This is the moving part of a robot's camera mast, which rises 500 mm out of a fixed square column. Heights are in mm from the column's top.

The column is 60 mm square inside, and its floor lies at -659. A plastic guide in its mouth, from -24 to +26, has a 50.3 mm square opening. A plastic shoe plugs the tube's lower end and adds 24 mm below it; a 6 mm cross pin, 12 mm up, holds it. An aluminium plate with the cameras is joined for good to the top, its underside at +40 when the mast is down.

An actuator beside the column does the lifting. A 1 g jolt puts 100 N sideways on the cameras, 576 mm above the guide when raised. The picture must stay steady, in rain and spray. 120 a year.

A square tube can't turn in a square guide, so the cameras keep their heading without a key. Stock 6063 tube, 50 mm square, runs in the 50.3 mm opening if it is true to size. Extruded tube this wide can be some 0.4 mm over, and would jam, so measure each batch and mill the guide's opening 0.3 mm larger than the tube. It is sawn to length, and its plate is welded on.

Length follows from the lowered position: from +40 down to -659, less the shoe's 24 mm, makes 675 mm. Fully raised, shoe and guide still hold it over 185 mm.

The wall is 3 mm. With a section modulus of about 7,800 mm³, the jolt gives 100 × 576 / 7,800 = 7 MPa, so even the softened metal at the weld has plenty in hand. Stiffness matters more here: above the guide the tube bends 0.5 mm at the cameras. Slack matters more still. The tube has 0.15 mm a side in the guide, and the shoe, 59.6 mm square, has 0.2 mm a side in the column, so the cameras can rock 0.15 + 0.35 × 576 / 185 = 1.2 mm each way. A steadier picture calls for a closer guide and shoe, not a thicker wall.

One 6 mm hole, reamed through both walls 12 mm from the lower end, takes the shoe's pin. The corners are rounded to 6 mm.

The part in build123d (millimetres):

```python
"""Mast tube, with the mast down. z is the height above the ground; the column's top is at z = 1015."""

from build123d import *

REAR = (0, 1, 0)
MAST_TUBE = 50
MAST_WALL = 3
TUBE_Z = 380
HEAD_Z = 1055
TUBE_R = 6
UNDER_TOP = (Align.CENTER, Align.CENTER, Align.MAX)
CUT = Mode.SUBTRACT


def level(z):
    return Plane.XY.offset(z)


def outline(plane, *corners):
    """A polygon on the plane; a corner (u, v, r) is rounded."""
    with BuildSketch(plane) as sketch:
        Polygon(*[c[:2] for c in corners], align=None)
        for u, v, radius in (c for c in corners if len(c) == 3):
            fillet(sketch.vertices().sort_by_distance((u, v, 0))[0], radius)
    return sketch.sketch


def panel(plane, u0, u1, v0, v1, *radius):
    return outline(plane, (u0, v0, *radius), (u1, v0, *radius), (u1, v1, *radius), (u0, v1, *radius))


def mouths(points, out):
    return Locations(*[Plane(origin=p, z_dir=out).location for p in points])


def drill(points, out, d, depth, sink=0):
    """Holes from faces that look along out; sink is the diameter of a 90 degree countersink or lead-in."""
    with mouths(points, out):
        Cylinder(d / 2, depth, align=UNDER_TOP, mode=CUT)
        if sink:
            Cone(d / 2, sink / 2, (sink - d) / 2, align=UNDER_TOP, mode=CUT)


def square(z, side, *radius):
    return panel(level(z), -side / 2, side / 2, -side / 2, side / 2, *radius)


with BuildPart() as part:
    extrude(square(TUBE_Z, MAST_TUBE, TUBE_R) - square(TUBE_Z, MAST_TUBE - 2 * MAST_WALL, TUBE_R - MAST_WALL), HEAD_Z - TUBE_Z)
    drill([(0, MAST_TUBE / 2, TUBE_Z + 12)], REAR, 6, MAST_TUBE)

result = part.part
```
